The charging socket of a pool robot needs a stopper that keeps dirt out under water and cannot get lost. The socket is watertight by itself.

From the port's axis and floor: the port is 14 mm wide at the floor, opens by 0.7° a side, and is 9.9 mm deep on its axis. The socket stands 2 mm up in it. The housing's top slopes down to the front at 18.6°. Behind, a screwed-on cap begins 11 mm from the axis. It has a slot 6.6 mm wide and 1.8 mm high along the housing's top, and inside it, 25 mm from the axis, two 9.6 mm bosses stand 9 mm either side of the middle.

An owner with wet fingers pulls it out with about 20 N, moves it aside and charges. This happens after every run, in sun and chlorine. Our presses run one plastic per shot. Make 50,000 a year.

It has to squeeze, bend and stay tied, so the whole piece is one soft TPE moulding, separate from the hard cap.

The stopper is hollow, with walls of about 2 mm, so it gives when pushed in. It bears on a single bead, 14.7 mm across in a bore of 14.1 mm there; one narrow bead keeps the pull low. The force of 20 N is to be tested. The stopper ends 0.6 mm above the socket.

Its head follows the housing's slope, 3.6 mm thick, and fills the space in front of the cap. A tab about 9 mm wide reaches out to the front for the fingers.

The tie is a strap, 6 x 1.5 mm, that slides in the cap's slot. Its end widens to 11.6 mm. The bosses leave 8.4 mm between them, so the plug can move out by about 12 mm and then hangs on the strap.

The model, in build123d:

```python
"""Port plug. The cap's soft tip; it stops the charging port, and about 20 N at its tab should pull it out.

z is up and -y is the front. The port's axis stands at x = 0, y = -49, and its floor lies at z = 298.
"""

import math
from build123d import *

DRAFT = 1  # degrees
HEAD_TOP = [(-80, 260, 0), (70, 260, 0), (70, 320, 0), (-13, 320, 130), (-80, 297.5, 0)]
PORT_Y = -49
PORT_D = 14
PORT_FLOOR = 298
PORT_BEAD = 0.35
PLUG, PLUG_T = [(9.5, -62, 4), (15, -38.6, 2)], 3.6
PLUG_TAB_W, PLUG_TAB = 10, [(-56, 306.5), (-62, 304.6), (-69, 308.5, 1), (-69, 312, 1.5), (-63, 312, 4), (-56, 309)]
STRAP_W, STRAP_T, STRAP = 6, 1.5, [(-41, 310.7), (-22, 317.1), (-6, 319.4)]  # ties the plug to the cap; it slides out 12, until its head meets two bosses
SIDE = Plane.YZ  # sketches in (y, z), drawn along x
FRONT = Plane.XZ  # sketches in (x, z), drawn along -y


def tan(degrees):
    return math.tan(math.radians(degrees))


def whole(half):
    """An outline from its right half."""
    return [*half, *((-c[0], *c[1:]) for c in reversed(half))]


def oblong(w, h, r=0, x=0, y=0):
    return [(x + a * w / 2, y + b * h / 2, r) for a, b in ((1, -1), (1, 1), (-1, 1), (-1, -1))]


def inward(corners):
    """The inward normal of the side that follows each corner."""
    points = [Vector(c[0], c[1]) for c in corners]
    sides = list(zip(points, points[1:] + points[:1]))
    hand = math.copysign(1, sum(a.cross(b).Z for a, b in sides))
    return [Vector(a.Y - b.Y, b.X - a.X).normalized() * hand for a, b in sides]


def set_in(corners, inset):
    """The corners of an outline that is set in by one size, or by one for each corner."""
    insets, normals, moved = inset if isinstance(inset, list) else [inset] * len(corners), inward(corners), []
    for i, (x, y, *r) in enumerate(corners):
        a, b = normals[i - 1], normals[i]
        shift = (a + b) * (insets[i] / (1 + a.dot(b)))
        convex = math.copysign(1, (Vector(*corners[i - 1][:2]) - Vector(x, y)).dot(b))
        moved.append((x + shift.X, y + shift.Y, max(r[0] - convex * insets[i], 0.4) if any(r) else 0))
    return moved


def outline(corners, inset=0):
    """A closed wire of lines and corner arcs."""
    corners = set_in(corners, inset)
    points, turns = [Vector(x, y) for x, y, _ in corners], []
    for i, (p, (_, _, r)) in enumerate(zip(points, corners)):
        back, on = (points[i - 1] - p).normalized(), (points[(i + 1) % len(points)] - p).normalized()
        half = math.radians(back.get_angle(on)) / 2
        turns.append([p + back * (r / math.tan(half)), p + (back + on).normalized() * (r / math.sin(half) - r), p + on * (r / math.tan(half))] if r else [p])
    edges = []
    for turn, following in zip(turns, turns[1:] + turns[:1]):
        if len(turn) == 3:
            edges.append(Edge.make_three_point_arc(*turn))
        edges.append(Edge.make_line(turn[-1], following[0]))
    return Wire(edges)


def sketch(corners, at=0, plane=Plane.XY, inset=0):
    """The outline as a face that looks along the plane's normal."""
    face = Face(outline(corners, inset))
    return plane.offset(at) * (face if face.normal_at().Z > 0 else -face)


def section(points):
    """A half section in (radius, z), to revolve about z."""
    return sketch(points, plane=FRONT)


def drafted(corners, start, end, draft=DRAFT, plane=Plane.XY, inset=0):
    """A prism that has the outline at start and narrows toward end."""
    return Solid.make_loft([plane.offset(at) * outline(corners, inset + abs(at - start) * tan(draft)) for at in (start, end)], ruled=True)


def slab(corners, start, end, plane, inset=0):
    return Solid.extrude(sketch(corners, start, plane, inset), plane.z_dir * (end - start))


def peg(d, start, end, draft=DRAFT, plane=Plane.XY):
    """A round boss or core pin that has the diameter at start and narrows toward end."""
    base = Plane(plane.offset(start).origin, x_dir=plane.x_dir, z_dir=plane.z_dir * math.copysign(1, end - start))
    if not draft:
        return Solid.make_cylinder(d / 2, abs(end - start), base)
    return Solid.make_cone(d / 2, d / 2 - abs(end - start) * tan(draft), abs(end - start), base)


r, bead = PORT_D / 2, (PORT_FLOOR + 4.2, PORT_FLOOR + 5.6)
with BuildPart() as plug:
    add(drafted(whole(PLUG), 298, 325, 2, inset=-0.4) & slab(HEAD_TOP, -50, 50, SIDE, -PLUG_T))
    fillet([e for e in plug.edges() if min(v.Z for v in e.vertices()) > 302], 1.5)
    add(slab(PLUG_TAB, -10, 10, SIDE) & drafted(oblong(PLUG_TAB_W, 16, 4, y=PLUG_TAB[2][0] + 8.2), 303, 313, 6))
    strap = slab([*STRAP, *((y, z + STRAP_T) for y, z in reversed(STRAP))], -STRAP_W, STRAP_W, SIDE)
    add([strap & slab(plan, 300, 330, Plane.XY) for plan in (oblong(STRAP_W, 100), oblong(2 * STRAP_W - 0.4, 6, y=STRAP[-1][0]))])
    add(slab(HEAD_TOP, -60, 60, SIDE), mode=Mode.SUBTRACT)
    with Locations((0, PORT_Y)):  # a hollow stopper that bears on one bead
        stopper = [(0, 312), (r, 312), (r - 0.1, bead[1] + 0.7), (r + PORT_BEAD + 0.03, bead[1]), (r + PORT_BEAD, bead[0]), (r - 0.4, PORT_FLOOR + 2.6), (0, PORT_FLOOR + 2.6)]
        add(Solid.revolve(section(stopper), 360, Axis.Z) & slab(HEAD_TOP, -50, 50, SIDE, -1).moved(Pos(0, -PORT_Y)))
        add(peg(PORT_D - 4.4, PORT_FLOOR + 2, 307), mode=Mode.SUBTRACT)

result = plug.part
```
